Every charge of a toy quadcopter means opening this door in the belly by hand, without tools, and 50,000 aircraft a year need one each. Take the hinge axis as datum: slots 2.2 mm wide for the hinge lie 10.6 to 13 mm to each side, open at the top until the battery box covers them 1.1 mm above the axis; the opening behind it widens from 21 to 26 mm, ends 28.6 mm back, and goes on up the tail 15.6 mm wide. Two catches, each 2.6 mm wide and 6.4 mm from the centreline, stand 37 mm behind and 10.6 mm above the axis, with faces hooked by 25 degrees. A 15 g battery lies on the door, 1.1 mm above the axis, and wants air; the door must swing 110 degrees.

The door needs a hinge, a latch and vents, and one nylon moulding can give all three. Nylon suits a latch that is bent at every charge. The plate is 2.2 mm thick, with rows of 2.4 mm slots for air, and has 2 mm pins that drop into the hinge slots.

At the rear a tongue, 15 mm wide and about 1.1 mm thick, curves up the tail and acts as the spring. Two barbs at its top overlap the catches by 1.05 mm. Snapping shut bends it at the barbs, some 12 mm up, and strains the nylon by about 1.5 x 1.1 x 1.05 / 12² = 1.2%. A nail pushes only some 6 mm up, so bending it free strains the nylon by about 3 x 1.1 x 1.05 / (6 x (3 x 12 - 6)) = 1.9%. Both are somewhat more beside the two windows near its root, and nylon that has taken up moisture from the air still bears that at every charge. The barbs are hooked by the same 25 degrees as the catches, so the battery's weight draws them together. Between them a 10 mm lip takes a fingernail, which pushes the latch free and pulls the door open.

CAD program (FreeCAD, mm):

```python
"""Battery door, drawn shut in the aircraft's own frame: x to the right, y to the nose, z up. The hinge axis runs along x at y = -11.4, z = -11."""

import math
import FreeCAD as App
import Part
from FreeCAD import Vector

DRAFT = 0.7  # default angle of lean(), not used on this door
DOOR_FRONT = -10.3
DOOR_NECK = -15.5
DOOR_REAR = -39.7
DOOR_FRONT_W = 20.4
DOOR_REAR_W = 25.4
DOOR_T = 2.2
HINGE_Z = -11
HINGE_PIN = 2
HINGE_PIN_END = 12.7
HINGE_Y, DOOR_FACE, BAY_FLOOR = DOOR_FRONT - DOOR_T / 2, HINGE_Z - DOOR_T / 2, HINGE_Z + DOOR_T / 2
GRILLE_Y, GRILLE_STEP, GRILLE_SLOT = -13.1, 4.8, 2.4
GRILLE = [(3.2, 4.9, 8.4), (3.2, 4.9, 8.9), (3.2, 4.9, 9.4), (2.7, 4.4, 10), (2.2, 4.2, 10.6), (0, 2.1, 11.1)]  # half the middle slot, then the side slot's ends
TONGUE_W = 15
TONGUE_WINDOW = (4.7, -42, 3.4, 3)
GRIPS, GRIP = [(-44.9, -10.7), (-46.3, -9.4)], 0.9  # ribs behind each window
LIP_W = 10
LIP_END = -49.35
LIP_Z = -6.5
LIP_T = 1.1
LATCH_Y = -48.1
LATCH_T = 1.1
LATCH_TOP = 1.7
TONGUE = [(-42.4, DOOR_FACE), (-45.5, -9.7), (LATCH_Y, LIP_Z - 0.2)]  # its outer face
TONGUE_INSIDE = [(-41.9, DOOR_FACE + LATCH_T), (-44.6, -8.9), (LATCH_Y + LATCH_T, LIP_Z + 0.2)]
BARB, BARB_PLAY, CATCH_Z, HOOK = 1.3, 0.25, -0.4, 25  # barbs and catches are hooked by this angle, so that a load draws them together


def mirrored(half):
    """A closed outline from its right half."""
    return half + [(-x, y) for x, y in reversed(half)]


def pairs(points):
    return [(side * x, y) for x, y in points for side in (1, -1)]


def lean(length, angle=DRAFT):
    return length * math.tan(math.radians(angle))


def door_outline(gap=0.0):
    """The right half of the grille in plan, or with a gap of its opening, as far as the tongue."""
    return [(DOOR_FRONT_W / 2 + gap, DOOR_NECK), (DOOR_REAR_W / 2 + gap, DOOR_REAR - gap)]


def side_points(x, points):
    """Points given as (y, z), in the plane at x."""
    return [Vector(x, y, z) for y, z in points]


def opening(x, y, width, length, depth):
    """A cutter with rounded corners, centred on x, y and standing on the door's face."""
    box = Part.makeBox(width, length, depth, Vector(x - width / 2, y - length / 2, DOOR_FACE))
    upright = [e for e in box.Edges if abs(e.Vertexes[0].Z - e.Vertexes[-1].Z) > depth / 2]
    return box.makeFillet(0.4, upright)


outline = [Vector(x, y, DOOR_FACE) for x, y in mirrored([(DOOR_FRONT_W / 2, HINGE_Y), *door_outline()])]
plate = Part.Face(Part.makePolygon(outline + outline[:1])).extrude(Vector(0, 0, DOOR_T))
barrel = Part.makeCylinder(DOOR_T / 2, DOOR_FRONT_W, Vector(-DOOR_FRONT_W / 2, HINGE_Y, HINGE_Z), Vector(1, 0, 0))
pin = Part.makeCylinder(HINGE_PIN / 2, 2 * HINGE_PIN_END, Vector(-HINGE_PIN_END, HINGE_Y, HINGE_Z), Vector(1, 0, 0))
door = plate.fuse(barrel).fuse(pin).removeSplitter()

# the tongue is the latch's spring, and ends upright behind the tail's rim
top = (LATCH_Y + 0.4, LATCH_TOP)
latch = [TONGUE[-1], (LATCH_Y, LATCH_TOP - 0.45), top, (LATCH_Y + LATCH_T - 0.15, LATCH_TOP), TONGUE_INSIDE[-1]]
root = [TONGUE_INSIDE[0], (DOOR_REAR, BAY_FLOOR), (DOOR_REAR, DOOR_FACE), TONGUE[0]]
profile = Part.Wire([
    Part.Arc(*side_points(-TONGUE_W / 2, TONGUE)).toShape(),
    *Part.makePolygon(side_points(-TONGUE_W / 2, latch)).Edges,
    Part.Arc(*side_points(-TONGUE_W / 2, TONGUE_INSIDE[::-1])).toShape(),
    *Part.makePolygon(side_points(-TONGUE_W / 2, root)).Edges,
])
door = door.fuse(Part.Face(profile).extrude(Vector(TONGUE_W, 0, 0))).removeSplitter()

# a lip for the nail, and a barb to each side of it
details = [Part.makeBox(LIP_W, LATCH_Y + LATCH_T - 0.2 - LIP_END, LIP_T, Vector(-LIP_W / 2, LIP_END, LIP_Z - LIP_T))]
heel = CATCH_Z + lean(BARB_PLAY, HOOK) + 0.1
tip = heel - lean(BARB, HOOK)
barb = [(LATCH_Y, heel), (LATCH_Y, LATCH_TOP - 0.45), (LATCH_Y - BARB, tip + 0.35), (LATCH_Y - BARB, tip)]
for start in (LIP_W / 2, -TONGUE_W / 2):
    face = Part.Face(Part.makePolygon(side_points(start, barb + barb[:1])))
    details.append(face.extrude(Vector((TONGUE_W - LIP_W) / 2, 0, 0)))
x, y, width, length = TONGUE_WINDOW
for side in (1, -1):
    for corner in GRIPS:
        details.append(Part.makeBox(width, GRIP, GRIP, Vector(side * x - width / 2, *corner)))
door = door.multiFuse(details).removeSplitter()

cutters = [opening(*centre, width, length, 2 * DOOR_T) for centre in pairs([(x, y)])]
for k, (middle, start, end) in enumerate(GRILLE):
    row_y = GRILLE_Y - k * GRILLE_STEP
    depth = DOOR_T if k else 1  # the first row is blind
    for centre in pairs([((start + end) / 2, row_y)]):
        cutters.append(opening(*centre, end - start, GRILLE_SLOT, depth))
    if middle:
        cutters.append(opening(0, row_y, 2 * middle, GRILLE_SLOT, depth))

result = door.cut(cutters).removeSplitter()
Part.show(result)
```
